An indoor delivery robot steers by driving two wheels at different speeds, often turning on the spot. This is the tread of such a wheel.

Requirements:
- Fits a cast aluminium rim, 146 mm in diameter and 45 mm wide, with plain cylindrical outside.
- Rolling diameter 160 mm.
- Carries 820 N with the robot laden, at up to 1.2 m/s.
- Passes 56 N m at peak without creeping on the rim.
- Runs on smooth, dry concrete and over 15 mm sills.
- The wheels stand 420 mm apart.
- 1600 a year.

The rim has no edges to hold a loose ring, so the tread must be bonded. TPU is injected round the primed rim. At peak torque the bond carries 56 / 0.073 = 767 N over about 20 600 mm², or 0.04 MPa, so creep is not a concern if the primer is sound.

The two diameters leave 7 mm of thickness, all of it elastic.

In a turn on the spot the tread's edges must travel about 11% less or more than its middle, and they scrub. I crown the outside by 1 mm on the radius, so that the middle carries most, and round the edges so that sills don't catch them. The crown's highest line is also where the mould parts, so both halves draw off freely.

The part in OpenSCAD (millimetres):

```openscad
// Tyre.

$fn = 96;

WHEEL_D = 160;
WHEEL_W = 45;
TYRE_T = 7;
RIM_D = WHEEL_D - 2 * TYRE_T;

CROWN = 1;      // rise of the tread from its edges to the middle
FILLET = 3;     // rounding of the tread's edges
ARC_STEPS = 16;
eps = 0.01;

// Radius and half angle of the tread's arc
crown_r = (pow(WHEEL_W / 2, 2) + pow(CROWN, 2)) / (2 * CROWN);
crown_a = asin(WHEEL_W / 2 / crown_r);

// Crowned band, drawn deeper than the rim so that only its outer corners count
module band() {
    inner = RIM_D / 2 - 2 * FILLET;
    polygon(concat(
        [[inner, WHEEL_W], [inner, 0]],
        [for (i = [0 : ARC_STEPS])
            let (a = crown_a * (2 * i / ARC_STEPS - 1))
            [WHEEL_D / 2 - crown_r + crown_r * cos(a),
             WHEEL_W / 2 + crown_r * sin(a)]]
    ));
}

module section() {
    difference() {
        offset(r = FILLET) offset(delta = -FILLET) band();
        translate([0, -eps]) square([RIM_D / 2, WHEEL_W + 2 * eps]);
    }
}

rotate_extrude($fn = 360) section();
```
